Thin-walled busway duct needs solid threads at its end. This part sits on the outside of a cover, flush with the duct's end. Datum: centre of its end face; x across, y into the duct, z outward from the duct.
- It seats on the cover at z = -12.5 and gives a seat for a joint cover at z = +12.5.
- At x = ±59.5, y = 20, M8 x 20 screws come from the duct side through 8.6 mm of sheet and washers. The joint cover's M8 screws enter at the same places from outside.
- At x = ±31, z = 0, M8 x 20 screws enter the end face through 6.6 mm of plate and washers.
- Room: x = ±70.5 between walls at the narrowest; y up to 60.
- Load: 250 N of busway weight along z.
- Earthing: the block bonds the duct's two side channels together, so its seat on the cover stays bare metal.
- 3,000 a year, indoors.

Threads in two directions and 3,000 pieces a year point to a die casting, in A380, drilled and tapped afterwards. The metal also carries the earth bond, with the seat masked from any paint.

It is an open tray, 140 x 40 x 25 mm, cored from both sides to a 3 mm web, with rims from 1.7 mm at their open edges. That keeps the tray's own walls even, but its bosses and barrels are 14 mm thick, and cast solid they tend to be porous where the threads are cut. So pins in both die halves and in the slide must core their holes undersize, before drilling and tapping. Outside draft is 1.5° and inside 3°. A slide forms the end face, so it is flat without draft.

Two upright 14 mm bosses, tied to the end walls, are tapped right through. The duct's screws engage 20 - 8.6 = 11.4 mm, or 1.4 diameters, and leave 13.6 mm for the joint cover's. Two 14 mm barrels lie across the tray behind the end face, tapped 20 mm deep, and the plate screws engage 13.4 mm. The 250 N is slight for M8 threads.

The part in FreeCAD (millimetres):

```python
"""Joint end block."""

import math

import FreeCAD as App
import Part
from FreeCAD import Vector

SCREW_X = 59.5
BLOCK_W, BLOCK_L, BLOCK_H = 140, 40, 25
BLOCK_RIM, BLOCK_WEB, BOSS_D, BOSS_TIE, BARREL_D = 2, 3, 14, 8, 14
DRAFT_OUT, DRAFT_IN = 1.5, 3
JOINT_SCREW_X = 31
THREAD = 8
TAP_DRILL = 6.8
TAP_DEPTH, DRILL_DEPTH = 20, 34


def outline(arcs, inset, z):
    """A closed wire of arcs (x, y, radius, start, end) with lines between them.

    The arcs are one half of the outline, the other half is the same turned by 180 degrees.
    """
    arcs = arcs + [(-x, -y, r, start + 180, end + 180) for x, y, r, start, end in arcs]
    runs = []
    for x, y, r, start, end in arcs:
        r += inset if end < start else -inset  # clockwise arcs are hollow
        angles = [math.radians(a) for a in (start, (start + end) / 2, end)]
        runs.append([Vector(x + r * math.cos(a), y + r * math.sin(a), z) for a in angles])
    edges = []
    for run, following in zip(runs, runs[1:] + runs[:1]):
        edges.append(Part.Arc(*run).toShape())
        if run[2].distanceToPoint(following[0]) > 1e-6:
            edges.append(Part.makeLine(run[2], following[0]))
    return Part.Wire(edges)


def block_casting(screw_x):
    """A tray that is cored from both sides, with two upright bosses and two lying barrels."""
    r = 1.5
    top = BLOCK_H / 2
    x, y = BLOCK_W / 2 - r, BLOCK_L - r
    corners = [(x, -y, r, -90, 0), (x, y, r, 0, 90)]
    inset = top * math.tan(math.radians(DRAFT_OUT))
    half = Part.makeLoft([outline(corners, 0, 0), outline(corners, inset, top)], True, True)
    # the end face is flat: a slide forms it
    half = half.common(
        Part.makeBox(2 * BLOCK_W, 2 * BLOCK_L, 2 * BLOCK_H, Vector(-BLOCK_W, 0, -BLOCK_H))
    )

    # the pocket runs around the bosses and their ties to the rim
    x, y = BLOCK_W / 2 - BLOCK_RIM - r, BLOCK_L / 2 - BLOCK_RIM - r
    tie_y = BOSS_TIE / 2 + r
    tie_x = math.sqrt((BOSS_D / 2 + r) ** 2 - tie_y**2)
    a = math.degrees(math.atan2(tie_y, tie_x))
    pocket_arcs = [
        (x, -y, r, -90, 0),
        (x, -tie_y, r, 0, 90),
        (SCREW_X + tie_x, -tie_y, r, 90, 180 - a),
        (SCREW_X, 0, BOSS_D / 2, -a, a - 360),
        (SCREW_X + tie_x, tie_y, r, 180 + a, 270),
        (x, tie_y, r, 270, 360),
        (x, y, r, 0, 90),
    ]
    floor = BLOCK_WEB / 2
    inset = (top - floor) * math.tan(math.radians(DRAFT_IN))
    pocket = Part.makeLoft(
        [outline(pocket_arcs, inset, floor), outline(pocket_arcs, 0, top)], True, True
    )
    half = half.cut(pocket.translated(Vector(0, BLOCK_L / 2, 0)))
    half = half.makeFillet(0.8, [e for e in half.Edges if 1 < e.CenterOfMass.z < BLOCK_WEB])

    block = half.fuse(half.mirror(Vector(0, 0, 0), Vector(0, 0, 1))).removeSplitter()
    barrels = [
        Part.makeCylinder(BARREL_D / 2, BLOCK_L - BLOCK_RIM, Vector(x, 0, 0), Vector(0, 1, 0))
        for x in (-screw_x, screw_x)
    ]
    return block.multiFuse(barrels).removeSplitter()


screw_x = JOINT_SCREW_X

block = block_casting(screw_x)
for x in (-SCREW_X, SCREW_X):
    # tapped through: the outer half takes the screw of a joint cover
    block = block.cut(Part.makeCylinder(THREAD / 2, 2 * BLOCK_H, Vector(x, BLOCK_L / 2, -BLOCK_H)))
for x in (-screw_x, screw_x):
    for d, depth in ((TAP_DRILL, DRILL_DEPTH), (THREAD, TAP_DEPTH)):
        block = block.cut(Part.makeCylinder(d / 2, depth, Vector(x, 0, 0), Vector(0, 1, 0)))

result = block
Part.show(result)
```
